The last gear of a gripper's drive turns the lead screw. It must slow a moulded plastic pinion by 2.125:1. The pinion has 16 teeth of module 0.6, 20° pressure angle and a profile shift of +0.3. Its centre is 15 mm from the screw's, and its teeth are 4.9 mm long, starting level with the shoulder described next. Just beyond them the same moulding carries a gear of 19 mm diameter, which overlaps the last gear. With the end cover off, the moulding slides off its axle.

The screw offers a 5 mm journal with two flats 3.94 mm apart. The flats start at a shoulder, and a clip sits 4.65 mm from it. Housing walls leave a radius of 11 mm round the screw. The gear turns at up to 1,930 rpm in grease and passes 0.37 N m when the motor stalls, in either direction. It has to come off for service. 600 are needed a year.

Sixteen teeth times 2.125 makes 34. The centres are 15 mm apart, exactly half of 0.6 × 50, so the profile shifts must cancel: this gear takes −0.3. Its tip diameter is then 21.2 mm, inside the 11 mm radius.

I turn, broach and hob it in C45. That needs no mould, which matters at 600 a year, and steel against the plastic pinion leads heat away from the mesh. The load is light: 370 N mm / 10.2 mm is 36 N at the teeth. They are thinned by 0.05 mm for backlash.

The gear is 4.5 mm wide, which leaves 0.15 mm between shoulder and clip. The bore is 5.04 mm, with flats 4.04 mm apart. That is 0.04 mm of room on the round part and 0.1 mm on the flats, so the journal centres the gear and the flats only turn it. For service the plastic pinion comes off first, since its larger gear stands in the way: it reaches to 15 − 9.5 = 5.5 mm from the screw's axis. With the clip off too, nothing else holds this gear.

The part in CadQuery (millimetres):

```python
"""Gear wheel."""

import cadquery as cq
from math import acos, cos, degrees, pi, radians, sin, tan

SLOW_MODULE = 0.6
PRESSURE_ANGLE = 20
SHIFT = 0.3
BACKLASH = 0.05
WHEEL_TEETH = 34
WHEEL_W = 4.5
RUN_PLAY = 0.04
WHEEL_FLAT = 2
BEARING_BORE = 5


def polar(radius, angle):
    return radius * cos(radians(angle)), radius * sin(radians(angle))


def tip_diameter(module, teeth, shift=0):
    return module * (teeth + 2 + 2 * shift)


def gear_outline(module, teeth, shift=0):
    """Involute teeth, the first on +x."""
    angle = radians(PRESSURE_ANGLE)
    base, tip = module * teeth / 2 * cos(angle), tip_diameter(module, teeth, shift) / 2
    root = tip - 2.25 * module
    thickness = module * (pi / 2 + 2 * shift * tan(angle)) - BACKLASH

    def half_tooth(r):
        roll = acos(min(base / r, 1))
        return degrees(thickness / (module * teeth) + tan(angle) - angle - tan(roll) + roll)

    radii = [root + (tip - root) * k / 6 for k in range(7)]
    outline = cq.Workplane("XY").moveTo(*polar(root, -half_tooth(root)))
    for k in range(teeth):
        middle, step = 360 * k / teeth, 360 / teeth
        rising = [polar(r, middle - half_tooth(r)) for r in radii]
        falling = [polar(r, middle + half_tooth(r)) for r in reversed(radii)]
        outline = (
            outline.spline(rising[1:], includeCurrent=True)
            .threePointArc(polar(tip, middle), falling[0])
            .spline(falling[1:], includeCurrent=True)
            .threePointArc(polar(root, middle + step / 2), polar(root, middle + step - half_tooth(root)))
        )
    return outline.close()


def flatted_bore(shaft, flat, length):
    """Slips onto a shaft with two flats."""
    across_flats = cq.Workplane("XY").rect(2 * flat + RUN_PLAY, 2 * shaft).extrude(length)
    return cq.Workplane("XY").circle((shaft + RUN_PLAY) / 2).extrude(length).intersect(across_flats)


wheel = (
    gear_outline(SLOW_MODULE, WHEEL_TEETH, -SHIFT)
    .extrude(WHEEL_W)
    .cut(flatted_bore(BEARING_BORE, WHEEL_FLAT, WHEEL_W))
)

result = wheel
```
